Turning a regulator's knob must squeeze its main spring. The screw turns in place and has a left-hand M8 × 1.25 thread; this piece travels on it, 12.5 mm down from the underside of the screw's Ø14 collar, the datum, until it meets a Ø12 ring whose top is 23.5 mm below the datum. A hexagonal well, 20.2 mm across flats, surrounds it and has to keep it from turning against about 0.5 N m. The spring below is 19.5 mm outside and 13.1 mm inside, needs centring, and pushes up with as much as 560 N. The thread is greased for life. Volume: 20,000 a year.

The two stops leave 23.5 − 12.5 = 11 mm for the length, and all of it is threaded. That spreads 560 N over almost nine turns of thread, which zinc carries easily.

A hexagon 20 mm across flats and 4 mm high slides in the well and takes the friction torque on its flats. Its underside is the spring's seat: the ring between Ø13.1 and Ø19.5 is 164 mm², so it bears 3.4 MPa. The remaining 7 mm are a Ø12.7 spigot, which centres the spring with 0.2 mm of play all round.

At this volume die casting gives hexagon and spigot without cutting, where turning from hexagon bar would waste most of the metal round the spigot. Both have 1.5° of draft. Only the left-hand thread is drilled and tapped afterwards.

CAD program (FreeCAD, mm):

```python
"""Spring nut. z = 0 is the spring's seat; the top, at z = 4, meets the screw's collar (the datum) at the upper end of the travel."""

import math

import FreeCAD as App
import Part
from FreeCAD import Vector

SCREW_D = 8
NUT_HEX = 20
NUT_SPIGOT = 7


def hexagon(flats, z):
    """The closed corner points of a hexagon at height z, with a corner on +x."""
    r = flats / 2 / math.cos(math.radians(30))
    points = [
        Vector(r * math.cos(math.radians(a)), r * math.sin(math.radians(a)), z)
        for a in range(0, 360, 60)
    ]
    return points + [points[0]]


def pin(d, z0, z1, x=0, y=0, draft=0):
    """An upright round pin from z0 to z1, thinner toward z1 by its draft."""
    r = d / 2
    h = abs(z1 - z0)
    return Part.makeCone(r, r - h * math.tan(math.radians(draft)), h, Vector(x, y, z0), Vector(0, 0, z1 - z0))


# Hexagonal head, drafted toward the top
bottom = hexagon(NUT_HEX, 0)
top = hexagon(NUT_HEX - 2 * 4 * math.tan(math.radians(1.5)), 4)
faces = [Part.Face(Part.makePolygon(bottom[::-1])), Part.Face(Part.makePolygon(top))]
for i in range(6):
    side = [bottom[i], bottom[i + 1], top[i + 1], top[i], bottom[i]]
    faces.append(Part.Face(Part.makePolygon(side)))
nut = Part.makeSolid(Part.makeShell(faces))

nut = nut.fuse(pin(12.7, 0, -NUT_SPIGOT, draft=1.5)).removeSplitter()
nut = nut.cut(Part.makeCylinder(SCREW_D / 2, NUT_SPIGOT + 6, Vector(0, 0, -NUT_SPIGOT - 1)))

result = nut
Part.show(result)
```
